To let 48 needles enter them together, the centrifuge tubes in a rack must stand upright, and this part holds them near the top, about 91 mm above their tips. Each tube is 115 mm long, 28.8 mm thick at that height, and stands in a cone at its foot; counted from the rack's middle, the tubes form 8 by 6 places at 36 mm pitch, and their mouths may stray by 1 mm. Four posts with M4 threads carry the part at (±144, ±116), give or take 0.25 mm for the play of their screws in the base, and neighbouring parts leave 308 x 280 mm for it. The rack is lifted by its base, hands brush the edges, acid may drip on it, and 25 are needed a year.

The guide only has to stop the tubes from leaning, so it is a flat sheet. I choose 316 stainless for the acid drips, 1.9 mm thick, laser-cut so that all 48 holes keep their pitch.

The holes are 29.3 mm. A tube has 0.25 mm of play each way there, the guide 0.25 mm on its studs and the posts 0.25 mm on their screws. Together that becomes 0.75 x 115 / 91 = 0.95 mm at the tube's mouth, just within the 1 mm allowed, and the tube still drops in easily. Holes of 30 mm would give the tube 0.6 mm of play, and its mouth could stray by 1.1 x 115 / 91 = 1.4 mm, 0.4 mm more than allowed. Webs of 6.7 mm remain between the holes.

The outline is 306 x 246 mm with 4 mm corners, which leaves 9 mm of metal beyond each post's middle along the length and 7 mm across. The studs of the posts' caps pass through 4.5 mm holes. There are also four 3 mm holes at the middles of the sides.

Hands meet the rim at every loading, so both outer edges are chamfered by 0.3 mm, and the sheet is brushed.

The part in CadQuery (millimetres):

```python
"""Tube guide."""

import cadquery as cq

CLEAR = {3: 3.4, 4: 4.5, 5: 5.5}
SMALL_EDGE = 0.3
ALONG, ACROSS = 8, 6
TUBE_PITCH = 36
TUBES = [(TUBE_PITCH * (i - (ALONG - 1) / 2), TUBE_PITCH * (j - (ACROSS - 1) / 2)) for j in range(ACROSS) for i in range(ALONG)]
RACK_POSTS = [(sx * 144, sy * 116) for sx in (-1, 1) for sy in (-1, 1)]
TUBE_GUIDE_L, TUBE_GUIDE_W, TUBE_GUIDE_T, TUBE_GUIDE_R, TUBE_GUIDE_HOLE = 306, 246, 1.9, 4, 29.3
TUBE_GUIDE_MARKS, MARK_D = [(0, -116), (0, 116), (-144, 0), (144, 0)], 3


guide = (
    cq.Workplane("XY")
    .box(TUBE_GUIDE_L, TUBE_GUIDE_W, TUBE_GUIDE_T, centered=(True, True, False))
    .edges("|Z")
    .fillet(TUBE_GUIDE_R)
    .faces("<Z or >Z")
    .edges()
    .chamfer(SMALL_EDGE)
    .faces(">Z")
    .workplane()
    .pushPoints(TUBES)
    .hole(TUBE_GUIDE_HOLE)
    .pushPoints(RACK_POSTS)
    .hole(CLEAR[4])
    .pushPoints(TUBE_GUIDE_MARKS)
    .hole(MARK_D)
)

result = guide
```
